- The slide folds one end of a 6.5 mm steel wire round a mandrel's corner and along its flat, with a 50 mm stroke.
- Datum: nose at rest, track centreline, bed surface.
- Track: 60 mm wide, under 10 mm lips at 20.05 mm height. The front lip runs from the nose to 199 mm behind it, the rear lip from 49 to 199. The bed also ends at 199.
- The mandrel's flat lies 36.7 mm rearward of the centreline.
- Before the stroke, the wire's end sweeps along the bed from the rear, entering 49 to 82 mm behind the nose and reaching 37 mm into the track. It must finish ahead of the nose, without another drive.
- A coupler pushes at 229 mm, 7 to 20 mm up. Its two M8 shoulder screws stand at 191 and 216.
- Loads at the nose: 18.7 kN in a jam; an estimated 7 kN toward the front.
- Grease rises at 175 mm, 18 mm rearward. Mill scale gets in.
- Yearly need: 12.

The wire has to pass a slide that is already waiting in its way, so the slide rocks on the bed's end and lets it underneath. It is 42CrMo4, milled, induction-hardened and ground; the tapped tail stays unhardened.

- **Way under:** a pocket 8.5 mm high and 38 mm wide, open to the rear, takes the wire. Its ramp runs down to 10 mm behind the nose, so the moving wire lifts the nose. The slide's own weight drops it again.
- **Room to rock:** the top is stepped down 7.5 mm under the front lip. The ramp's foot can rise 7.55 × 189/199 = 7.2 mm, enough for 6.5 mm wire.
- **Held flat:** the last 28 mm are full height and enter the lips 2 mm into the stroke.
- **Strength:** a jam gives 18,700 / 700 = 27 MPa plain compression at the pocket. With bending, an estimated 150 MPa, still to be tested.
- **Nose:** R8 on the rear corner slides over the wire.
- **Grease:** a groove across the sole feeds one along each flank.

CAD program (CadQuery, mm):

```python
"""Left slide."""

import math
import cadquery as cq

ROOT_R = 0.5  # at the bottom of every groove and pocket, against cracks in hardening
SLIDE_T = 20
SLIDE_PLAY = 0.06  # in width
SIDE_L = 229
SIDE_W = 60
SIDE_NOSE_X = 51
SIDE_NOSE_R = 8
TOE_L, HEEL_AT = 10, 165  # behind the nose; the slide lies on toe and heel
RELIEF_AT, SOLE_RELIEF = 20, 1  # between them, so that grease cannot stick it down
RAMP_END, ARCH_END = 68, 92  # behind the nose
ARCH_H, ARCH_W, ARCH_R = 8.5, 38, 10  # open at the rear side, where the wire comes in and scale is blown out
REBATES = {-1: 7.5, 1: 6.5}  # deep, under the front and the rear rail's lip
REBATE_W, REBATE_R = 10.5, 4.5
REBATE_OVERRUN = 2  # past both ends of the lip
REBATE_ANGLE = 20  # up to the tail
GROOVE_W = 4
GROOVE_DEPTH = 1
SIDE_RUNG = 175  # behind the nose
FLANK_GROOVE_ENDS = {-1: (30, 190), 1: (110, 190)}  # behind the nose: in the front flank, which takes the wiping load, and in the rear one
FLANK_GROOVE_Z = 6
FRONT_RAIL_L = 200
REAR_RAIL_L = 150
PLATE_L = 500
TONGUE_HOLES = (13, 38)  # from the slide's tail
COUPLER_SCREW = 8
SIDE_FLANK = (SIDE_W - SLIDE_PLAY) / 2
ROCK_AT = PLATE_L / 2 - SIDE_NOSE_X  # behind the nose
SIDE_GROOVE = [(-SIDE_RUNG, side * (SIDE_W / 2 + GROOVE_W)) for side in (-1, 1)]
FLANK_GROOVES = {side: [[(-SIDE_RUNG, -GROOVE_W), (-SIDE_RUNG, FLANK_GROOVE_Z)], [(-x, FLANK_GROOVE_Z) for x in ends]] for side, ends in FLANK_GROOVE_ENDS.items()}


def pocket(room):
    """In a sole on z = 0, with rounded roots."""
    return room.faces(">Z").edges().fillet(ROOT_R)


def groove(ends, width=GROOVE_W, depth=GROOVE_DEPTH):
    (x1, y1), (x2, y2) = ends
    angle = math.degrees(math.atan2(y2 - y1, x2 - x1))
    return pocket(
        cq.Workplane("XY")
        .center((x1 + x2) / 2, (y1 + y2) / 2)
        .slot2D(math.dist(*ends) + width, width, angle)
        .extrude(depth)
    )


def arch():
    """Seen from the side: the ramp behind the toe, and the room for the wire's end."""
    under = ARCH_R - ARCH_H
    return pocket(
        cq.Workplane("XY")
        .polyline([
            (under * (RAMP_END - TOE_L) / ARCH_H - TOE_L, -under),
            (-RAMP_END, ARCH_H),
            (-ARCH_END, ARCH_H),
            (-ARCH_END, -ARCH_R),
        ])
        .close()
        .extrude(ARCH_W)
        .edges("|Z").edges(">Y").fillet(ARCH_R)
    )


def rebate(side):
    """Seen from the side: the room under a rail's lip."""
    depth, run = REBATES[side], 1 / math.tan(math.radians(REBATE_ANGLE))
    start, knee = (REAR_RAIL_L if side > 0 else FRONT_RAIL_L + REBATE_R) + REBATE_OVERRUN - ROCK_AT, -ROCK_AT - REBATE_OVERRUN
    return pocket(
        cq.Workplane("XY")
        .polyline([
            (start, SLIDE_T - depth),
            (start, SLIDE_T + 1),
            (knee - run, SLIDE_T + 1),
            (knee + depth * run, SLIDE_T - depth),
        ])
        .close()
        .extrude(REBATE_W)
        .edges("|Z").edges("<Y").fillet(REBATE_R)
    )


def in_flank(room, side):
    """Stands a pocket in a side slide's rear flank (1) or front flank (-1)."""
    rear = room.rotate((0, 0, 0), (1, 0, 0), 90).translate((0, SIDE_FLANK, 0))
    return rear if side > 0 else rear.mirror("XZ")


relief = pocket(
    cq.Workplane("XY", origin=(-HEEL_AT, 0, 0))
    .box(HEEL_AT - RELIEF_AT, 2 * SIDE_W, SOLE_RELIEF, centered=(False, True, False))
)
slide = (
    cq.Workplane("XY", origin=(-SIDE_L, 0, 0))
    .box(SIDE_L, 2 * SIDE_FLANK, SLIDE_T, centered=(False, True, False))
    .edges("|Z").edges(">X").edges(">Y").fillet(SIDE_NOSE_R)
    .faces(">Z").workplane(origin=(-SIDE_L, 0, 0))
    .pushPoints([(at, 0) for at in TONGUE_HOLES])
    .hole(COUPLER_SCREW)
    .cut(relief)
    .cut(in_flank(arch(), 1))
    .cut(groove(SIDE_GROOVE))
)
for side in (-1, 1):
    for room in (rebate(side), *map(groove, FLANK_GROOVES[side])):
        slide = slide.cut(in_flank(room, side))

result = slide
```
